Three swinging hammers beat spices in a mill at 2,840 rpm. This part joins them to the shaft. Heights are in mm above the chamber's floor.

- Shaft: shoulder at 7, then a Ø20 seat with a 6 × 6 × 28 key. A knife plate at 42 and an M12 nut clamp the part down.
- Torque: 5 N·m, 9 at peak.
- Hammer pins: three, 42 from the axis, with Ø8.03 feet to be pressed in and shoulders seated at 8.
- Hammers: Ø22 eyes; heads 12 wide, reaching 18 to 33 from the pin and down to height 4. Each pulls outward with 860 N, shared with the knife plate.
- Past a pebble, a hammer must fold back by 90° and find a stop. The liner's bore is Ø154.
- Keep powder from the shaft seal, whose Ø48 collar ends at 5.
- It must come off a tight seat from above.
- Food contact, no rust; 1,500 a year.

A disc with three ears, three flats and a tall hub leaves little to machine if it is cast, so the carrier is investment cast in 304. Then it is turned, broached, drilled and balanced.

The flats lie 36 mm from the axis: the pin's 42 less half a head's width. A folded hammer rests on one along the length of its head, and the gap to the liner opens to 19 mm. The disc spans heights 2 to 8, so it meets the heads, which hang down to 4.

At the peak, 9 N·m at the shaft's 10 mm radius is 900 N on the key. Over 22 × 2.5 mm of flank that is 16 MPa. Even a hammer's whole pull on one pin's foot gives only 860 / (8 × 5.3) = 20 MPa.

Underneath, a Ø50 recess 5 mm deep covers the seal's collar with 1 mm beside it and 2 above, so powder meets a labyrinth. Three M6 holes take screws that push against the floor and jack the carrier off.

The model, in FreeCAD:

```python
"""Carrier. Its underside is z = 0 here, which lies 2 mm above the chamber's floor."""

import math
import FreeCAD as App
import Part
from FreeCAD import Vector

LEAD_IN = 0.5
SEAL_BOSS_D = 48
CARRIER_D = 108
CARRIER_T = 6
HUB_D, HUB_H, HUB_BLEND, SEAT_D = 36, 40, 4, 20
HOOD_D, HOOD_H, HOOD_BORE, HOOD_DEEP = 58, 9, SEAL_BOSS_D + 2, 5  # the carrier reaches down over the seal's collar as a labyrinth
JACK_D, JACK_AT = 6, 45  # three M6 screws push the carrier off its seat
KEY_W = 6
KEY_IN_HUB = 2.8
HAMMERS = 3
PIN_AT = 42
PIN_END_D = 8
HEAD_W = 12
HAMMER_EYE_D = 22
CARRIER_FLAT = PIN_AT - HEAD_W / 2


def rims(shape, d):
    """The circular edges of one diameter, from the lowest up."""
    found = [e for e in shape.Edges if isinstance(e.Curve, Part.Circle) and abs(2 * e.Curve.Radius - d) < 0.01]
    return sorted(found, key=lambda e: e.CenterOfMass.z)


def polar(angle, x, y=0):
    """The point (x, y), turned about the axis by an angle in degrees."""
    return App.Rotation(Vector(0, 0, 1), angle).multVec(Vector(x, y, 0))


def carrier_outline():
    """A disc with three flats, and an ear for a hammer's pin on each."""
    disc_r = CARRIER_D / 2
    ear_r = HAMMER_EYE_D / 2
    corner_r = 4
    flat_end = math.sqrt(disc_r**2 - CARRIER_FLAT**2)
    mid = corner_r * (1 - math.sqrt(0.5))
    step = 360 / HAMMERS
    edges = []
    for i in range(HAMMERS):
        a = i * step
        p1 = polar(a, CARRIER_FLAT, -flat_end)
        p2 = polar(a, CARRIER_FLAT, -ear_r - corner_r)
        p3 = polar(a, CARRIER_FLAT + corner_r, -ear_r)
        p4 = polar(a, PIN_AT, -ear_r)
        p5 = polar(a, PIN_AT, ear_r)
        p6 = polar(a, CARRIER_FLAT + corner_r, ear_r)
        p7 = polar(a, CARRIER_FLAT, ear_r + corner_r)
        p8 = polar(a, CARRIER_FLAT, flat_end)
        p9 = polar(a + step, CARRIER_FLAT, -flat_end)
        edges += [
            Part.LineSegment(p1, p2).toShape(),
            Part.Arc(p2, polar(a, CARRIER_FLAT + mid, -ear_r - mid), p3).toShape(),
            Part.LineSegment(p3, p4).toShape(),
            Part.Arc(p4, polar(a, PIN_AT + ear_r), p5).toShape(),
            Part.LineSegment(p5, p6).toShape(),
            Part.Arc(p6, polar(a, CARRIER_FLAT + mid, ear_r + mid), p7).toShape(),
            Part.LineSegment(p7, p8).toShape(),
            Part.Arc(p8, polar(a + step / 2, disc_r), p9).toShape(),
        ]
    return Part.Face(Part.Wire(edges))


carrier = carrier_outline().extrude(Vector(0, 0, CARRIER_T))
carrier = carrier.fuse(Part.makeCylinder(HOOD_D / 2, HOOD_H)).removeSplitter()
carrier = carrier.fuse(Part.makeCylinder(HUB_D / 2, HUB_H)).removeSplitter()
carrier = carrier.makeFillet(HUB_BLEND, [rims(carrier, HUB_D)[0]])
carrier = carrier.cut(Part.makeCylinder(SEAT_D / 2, HUB_H))
carrier = carrier.cut(Part.makeCylinder(HOOD_BORE / 2, HOOD_DEEP))
carrier = carrier.makeFillet(1, [rims(carrier, HOOD_D)[0], rims(carrier, HOOD_BORE)[-1]])
carrier = carrier.makeChamfer(LEAD_IN, [rims(carrier, SEAT_D)[0]])
carrier = carrier.cut(Part.makeBox(SEAT_D / 2 + KEY_IN_HUB, KEY_W, HUB_H, Vector(0, -KEY_W / 2, 0)))  # DIN 6885
for i in range(HAMMERS):
    angle = i * 360 / HAMMERS
    carrier = carrier.cut(Part.makeCylinder(PIN_END_D / 2, CARRIER_T, polar(angle, PIN_AT)))
    carrier = carrier.cut(Part.makeCylinder(JACK_D / 2, CARRIER_T, polar(angle + 180 / HAMMERS, JACK_AT)))

result = carrier
Part.show(result)
```
